A trailing arm for the middle road wheel of a tracked robot, the same piece on the left and right.

Datum: pivot axis and the arm's middle plane; y rearward, z up, mm.
- Pivot: fixed 25 mm shaft with two 25 × 47 × 12 bearings, outer faces at ±35; a cap on the outer end with six M5 screws on a 62 circle.
- Wheel axle at (160, -168): two 20 × 42 × 12 bearings, outer faces at ±26. The wheel's halves, 150 across, begin at ±36.
- Track lugs pass between the halves, 58 below the axle.
- Two upright dampers above (115, -102): eyes 20 across, 14 wide, at ±22, on one 8 mm pin.
- Swing: 6 degrees down, 9 up.
- Worst load: 2.9 kN up at the wheel, when the robot balances on a ridge.
- Mud and water; 120 a year.

With the dampers between pivot and wheel, bending peaks at their pin. With the arm fully up, the wheel is 55 behind it: 2.9 kN × 55 = 160 N m. An I-section suits that, milled from 6061 plate, half from each side. The body is 52 wide, pocketed down to a 16 web, with a 68 wide flange along the top that carries the dampers' lug. The web alone, taken as 40 deep, sees about 37 MPa.

The barrel is 75 across and 72 wide, so each pivot bearing sits 1 below its face. Shoulders in all seats touch only the outer rings. Six M5 threads stand in both barrel faces, so one piece serves left and right.

Two slots, 15 wide, take the damper eyes. Their round floors lie 12 from the pin and let the eyes turn. An M4 set screw holds the pin. The wheel's end has a radius of 30, which clears the track lugs by 28.

The part in CadQuery (millimetres):

```python
"""Middle arm, drawn in the side view about its pivot: x runs rearward (the brief's y), y up (the brief's z), and z across, from the arm's middle plane."""

import math
import cadquery as cq


def toward(start, length, angle):
    """The point that lies at a length and an angle from another."""
    return (start[0] + length * math.cos(math.radians(angle)), start[1] + length * math.sin(math.radians(angle)))


def less(a, b):
    return (a[0] - b[0], a[1] - b[1])


PITCH = {3: 0.5, 4: 0.7, 5: 0.8, 6: 1, 8: 1.25, 10: 1.5, 12: 1.75}
EDGE = 0.5  # lead-in chamfer
BELT = 11
TREAD = 10
WHEEL_D = 150
AXLE_Z = WHEEL_D / 2 + BELT + TREAD
ROAD = (0, AXLE_Z)
PIVOT = (-160, 264)
BLOCK = (-122, 349)
CLEVIS_REACH, PIN_DROP = 77, 4
DAMPER_L, DAMPER_LEAN, DAMPER_X = 183, 270, 22
EYE_SLOT = 15
PIN_D = 8
TOP_PIN = (BLOCK[0] + CLEVIS_REACH, BLOCK[1] - PIN_DROP)
LUG = toward(TOP_PIN, DAMPER_L, DAMPER_LEAN)
BARREL_W, FLANGE_W, ARM_W, WEB_W = 72, 68, 52, 16
BARREL_D, BOSS_D = 75, 60
CAP = (5, 62, 40)  # screw, its circle, first angle
SAW_D, SAW_OFF = 80, 28  # round floor of the slots for the dampers' eyes
LUG_R, LUG_LOCK = 11, 35  # and the angle of the set screw that holds the lug's pin
B6004 = (20, 42, 12)
B6005 = (25, 47, 12)


def wrap(*circles):
    """The outline of a band laid anticlockwise round circles (x, y, r); a negative r is an inside corner."""
    pairs = list(zip(circles, circles[1:] + circles[:1]))
    headings = [math.degrees(math.atan2(b[1] - a[1], b[0] - a[0]) - math.asin((b[2] - a[2]) / math.dist(a[:2], b[:2]))) for a, b in pairs]
    outline = cq.Workplane("XY").moveTo(*toward(circles[0], circles[0][2], headings[0] - 90))
    for (a, b), heading, onward in zip(pairs, headings, headings[1:] + headings[:1]):
        turn = (onward - heading) % 360 - 360 * (b[2] < 0)
        start, middle, end = (toward(b, b[2], heading - 90 + turn * k / 2) for k in range(3))
        outline = outline.lineTo(*start).threePointArc(middle, end)
    return outline.close()


def bearing_seats(centre, width, size, depth):
    """A bearing's seat from each side, with a shoulder for its outer ring only."""
    r, z = size[1] / 2, width / 2
    upper = [(0, z), (r + EDGE, z), (r, z - EDGE), (r, z - depth), (r - 3, z - depth)]
    lower = [(x, -y) for x, y in reversed(upper)]
    return (
        cq.Workplane("XZ")
        .polyline(upper + lower)
        .close()
        .revolve(360, (0, 0, 0), (0, 1, 0))
        .translate((*centre, 0))
    )


# An I-section arm about its pivot: barrel, wide top flange with the dampers' lug, and pocketed body. Left and right are alike.
barrel = (0, 0, BARREL_D / 2)
lug = (*less(LUG, PIVOT), LUG_R)
axle = less(ROAD, PIVOT)
body = [(60, -90, 25), (*axle, BOSS_D / 2), (140, -121, -10)]
pocket = [(11, -49, 7), (60, -91, 17), (110, -146, 7), (117, -133, 7), (28, -46, 7)]
top = [(106, -86, -7), (41, -22, -7)]
underside = [(26, -38, -7), (96, -107, -7)]

arm = (
    wrap(barrel, *body, lug, *top)
    .extrude(ARM_W / 2, both=True)
    .union(wrap(barrel, *underside, lug, *top).extrude(FLANGE_W / 2, both=True))
    .union(cq.Workplane("XY").circle(barrel[2]).extrude(BARREL_W / 2, both=True))
)

for z in (WEB_W / 2, -ARM_W / 2):
    arm = arm.cut(wrap(*pocket).extrude((ARM_W - WEB_W) / 2).translate((0, 0, z)))

saw = cq.Workplane("XY").circle(SAW_D / 2).extrude(EYE_SLOT / 2, both=True)
for z in (-DAMPER_X, DAMPER_X):
    arm = arm.cut(saw.translate((*toward(lug, -SAW_OFF, DAMPER_LEAN), z)))

# The dampers' pin and its set screw
arm = arm.cut(cq.Workplane("XY").center(*lug[:2]).circle(PIN_D / 2).extrude(FLANGE_W / 2, both=True))
lock = cq.Plane(
    origin=(*toward(lug, LUG_R, LUG_LOCK), 0),
    xDir=(0, 0, 1),
    normal=(*toward((0, 0), 1, LUG_LOCK), 0),
)
arm = arm.cut(cq.Workplane(lock).circle(4 / 2).extrude(-LUG_R))

arm = arm.cut(bearing_seats((0, 0), BARREL_W, B6005, B6005[2] + 1))
arm = arm.cut(bearing_seats(axle, ARM_W, B6004, B6004[2]))

# Blind threads for the caps, with their core holes two and a half pitches deeper
screw, circle, first = CAP
pitch = PITCH[screw]
depth = 2.5 * screw
for side in (1, -1):
    face = cq.Plane(origin=(0, 0, side * BARREL_W / 2), xDir=(1, 0, 0), normal=(0, 0, side))
    arm = (
        arm.copyWorkplane(cq.Workplane(face))
        .polarArray(circle / 2, side * first, 360, 6)
        .cboreHole(round(screw - pitch + 0.001, 1), screw, depth, depth + 2.5 * pitch)
    )

result = arm
```
